Carries the air equipment above a robot's elbow. Datum on the elbow axis: x along the forearm, y up.

- Fixed to a cast boss by three M10 screws at y 335, x −55, −5 and 45. The boss ends at y 352.
- Vacuum ejector at (480, 605), two M6 screws 104 mm apart; regulator at (180, 490), two 70 mm apart.
- M8 hose clamp at (200, 712), M8 hose guide at (118, 652).
- A hose slider runs 250 mm along a line that starts at (−250, 545) and rises at 20°. It is guided by two flanged bushes, Ø16, 100 mm apart, whose barrels are 7 mm long. Its return spring, 108 N at most, hooks to an M6 post at (−337, 513).
- A two-part fabric cover closes round the plate from x −392 to 255, up to y 750.
- About 5 kg of equipment, shaken sideways at 1 g. 1,200 a year.

All the equipment lies in one plane, so one flat plate does the work of several brackets. It is laser-cut from S235, tapped in a jig and painted.

The bushes fix the thickness. Their 7 mm barrels must pass through and leave the flanges free to slide; 6.35 mm plate leaves 0.65 mm. The slot is 16.6 mm wide and about 350 mm between end centres: 250 mm of travel plus the 100 mm between bushes.

The plate weighs about 10 kg. With its load it bends the 150 mm neck above the boss by 15 × 9.81 × 0.22 = 32 N m at 1 g sideways, which is 32 MPa.

The rear part of the outline follows the fabric cover, so that both halves can be fixed along the edge. An arm reaches forward to the ejector, outside the cover, and material between the two is cut away. Equipment screws go into tapped holes. Corners have a 10 mm radius and the outer edges a 0.5 mm chamfer for the hands that fit the hoses.

CAD program (CadQuery, mm):

```python
"""Hose plate."""

import math
import cadquery as cq


def polar(radius, angle, centre=(0, 0)):
    return centre[0] + radius * math.cos(math.radians(angle)), centre[1] + radius * math.sin(math.radians(angle))


EDGE_BREAK = 0.5  # the chamfer on cut edges that a hand meets
CLEAR = {3: 3.2, 4: 4.5, 6: 6.6, 8: 9, 10: 11, 12: 13.5, 16: 17.5, 24: 28}
HOSE_PLATE_T = 6.35
HOSE_PLATE_SCREWS = [(-55, 335), (-5, 335), (45, 335)]
HOSE_PLATE = [(-85, 318), (65, 318), (65, 400), (130, 430), (320, 450), (545, 545), (545, 665), (415, 665), (400, 545), (300, 500), (230, 540), (130, 540), (60, 505), (25, 520), (115, 602),
              (168, 636), (255, 636), (255, 756), (-100, 728), (-200, 697), (-213, 720), (-239, 705), (-226, 682), (-290, 645), (-375, 568), (-398, 515), (-375, 452), (-280, 432), (-185, 426), (-85, 440)]
EJECTOR_AT = (480, 605)
EJECTOR_SCREWS = [(0, -52), (0, 52)]
REGULATOR_AT = (180, 490)
REGULATOR_SCREWS = [(0, -35), (0, 35)]
STORE_CLAMP_TAP = (200, 712)
SLIDE_AT, SLIDE_ANGLE, SLIDE_TRAVEL, SLIDE_BASE, SLIDE_PLAY = (-250, 545), 20, 250, 100, 0.3
SLIDE_BUSH_D = 16  # ISO 2795
SPRING_WIRE, SPRING_SEAT = 2.5, -97
SPRING_POST_D = 6
HOOK = (SPRING_WIRE + SPRING_POST_D) / 2
SPRING_POST_TAP = polar(SPRING_SEAT + HOOK, SLIDE_ANGLE, SLIDE_AT)
HOSE_GUIDE_TAP = (118, 652)
VALVE_TAPS = [(at[0] + u, at[1] + v) for at, spots in ((EJECTOR_AT, EJECTOR_SCREWS), (REGULATOR_AT, REGULATOR_SCREWS)) for u, v in spots]

SLOT_WIDTH = SLIDE_BUSH_D + 2 * SLIDE_PLAY
SLOT_LENGTH = SLIDE_BASE + SLIDE_TRAVEL - SLIDE_PLAY + SLOT_WIDTH

carrier = (
    cq.Workplane("XY")
    .polyline(HOSE_PLATE)
    .close()
    .extrude(HOSE_PLATE_T)
    .edges("|Z")
    .fillet(10)
    .faces("|Z")
    .edges()
    .chamfer(EDGE_BREAK)
)

carrier = (
    carrier.faces(">Z")
    .workplane(origin=(0, 0, 0))
    .pushPoints(HOSE_PLATE_SCREWS)
    .hole(CLEAR[10])
    .pushPoints([polar((SLIDE_BASE + SLIDE_TRAVEL) / 2, SLIDE_ANGLE, SLIDE_AT)])
    .slot2D(SLOT_LENGTH, SLOT_WIDTH, SLIDE_ANGLE)
    .cutThruAll()
    .pushPoints([*VALVE_TAPS, SPRING_POST_TAP])
    .hole(6)
    .pushPoints([STORE_CLAMP_TAP, HOSE_GUIDE_TAP])
    .hole(8)
)

result = carrier
```
